- Moves air through a radiator: 120 mm fan, 3,000 rpm, aim 128 CFM free and 41 Pa shut off.
- Datum: the fan's axis and its back face. Air enters at 28 mm and leaves at 0.
- Glued on a motor bell 38 mm across, with its rim at 9 mm and closed end at 25 mm.
- Runs in a bore that widens from 116.0 mm at the back to 116.6 at the front.
- Fixed struts stand up to 4 mm from the back face.
- A metal disc, 37 x 0.5 mm, is glued on the hub's front and must stay behind the intake plane.
- Intake air up to 35 °C, continuous running.
- 30,000 a year.

At 30,000 a year this has to fall out of a simple mould, so the blades decide the shape. Seven blades stand 51.4° apart and none spans more than 38° at any radius. Seen along the axis they never overlap, and a two-part mould frees them without slides.

The material is PBT with 30% glass, stiff enough for blades 2.2 mm thick along the axis. A ring joins their tips, stiffens them and cuts leakage. Its tip speed is about 18 m/s, so its hoop stress is only 1,600 x 18² = 0.5 MPa.

The ring runs 0.9 mm from the bore at the back and 1.5 at the front, because both are drafted. The rotor starts at 5.5 mm, 1.5 clear of the struts, and ends at 27 mm, so the disc stays 0.5 behind the intake plane.

The hub's bore closes to 38.1 mm at its end, which centres the bell and leaves room for glue.

The model, in CadQuery:

```python
"""Fan rotor. Seven swept blades between the hub and a ring; none overlaps the next, so a two-part mould frees them."""

from math import cos, radians, sin, tan
import cadquery as cq

FAN_T = 28
BELL_D = 38
BLADES, BLADE_T, BLADE_AT, HUB_R, RING_R, RING_T, ROTOR_Z0, ROTOR_Z1, HUB_T = 7, 2.2, 20, 21.2, 56.8, 1.2, 5.5, 27, 2
BLADE_ROWS = [(20.2, -80, 38, 22), (29, -47, 36, 24), (38, -27, 35, 25.3), (47, -12, 34, 26), (56.4, 0, 34, 26.3)]  # radius, sweep, chord angle, nose height
BLADE_TAIL_Z = 8.2
ROTOR_DRAFT = 1
ROTOR_LEAN = (ROTOR_Z1 - ROTOR_Z0) * tan(radians(ROTOR_DRAFT))


def turned(profile):
    """A piece of revolution about z from its (radius, z) outline."""
    return cq.Workplane("XZ").polyline(profile).close().revolve(360, (0, 0, 0), (0, 1, 0))


def blade_face():
    """The intake side of a blade: swept forward, and cambered toward its tail."""
    def spot(r, sweep, chord, nose, s):
        a = radians(BLADE_AT + sweep - chord * s)
        return cq.Vector(r * cos(a), r * sin(a), nose - (nose - BLADE_TAIL_Z) * (0.6 * s + 0.4 * s * s))

    return cq.Face.makeSplineApprox([[spot(*row, k / 4) for k in range(5)] for row in BLADE_ROWS])


def under_blade():
    """The room behind a blade, where hub and ring are drafted toward the back."""
    room = cq.Workplane(obj=cq.Solid.extrudeLinear(blade_face(), cq.Vector(0, 0, -FAN_T)))
    return room.intersect(turned([(HUB_R - ROTOR_LEAN, ROTOR_Z0), (RING_R - RING_T + ROTOR_LEAN, ROTOR_Z0), (RING_R - RING_T, ROTOR_Z1), (HUB_R, ROTOR_Z1)]))


ring = turned([
    (RING_R - RING_T - ROTOR_LEAN, ROTOR_Z0),
    (RING_R + ROTOR_LEAN, ROTOR_Z0),
    (RING_R, ROTOR_Z1),
    (RING_R - RING_T, ROTOR_Z1),
])
hub = turned([
    (0, ROTOR_Z1 - HUB_T),
    (BELL_D / 2 + HUB_T * tan(radians(ROTOR_DRAFT)), ROTOR_Z1 - HUB_T),
    (BELL_D / 2 + ROTOR_LEAN, ROTOR_Z0),
    (HUB_R + ROTOR_LEAN, ROTOR_Z0),
    (HUB_R, ROTOR_Z1),
    (0, ROTOR_Z1),
]).faces(">Z").edges().fillet(2)

rotor = ring.union(hub)
under = under_blade()
blade = cq.Workplane(obj=cq.Solid.extrudeLinear(blade_face(), cq.Vector(0, 0, -BLADE_T)))
turns = [360 / BLADES * k for k in range(BLADES)]
for turn in turns:
    rotor = rotor.cut(under.rotate((0, 0, 0), (0, 0, 1), turn))
for turn in turns:
    rotor = rotor.union(blade.rotate((0, 0, 0), (0, 0, 1), turn))

result = rotor
```
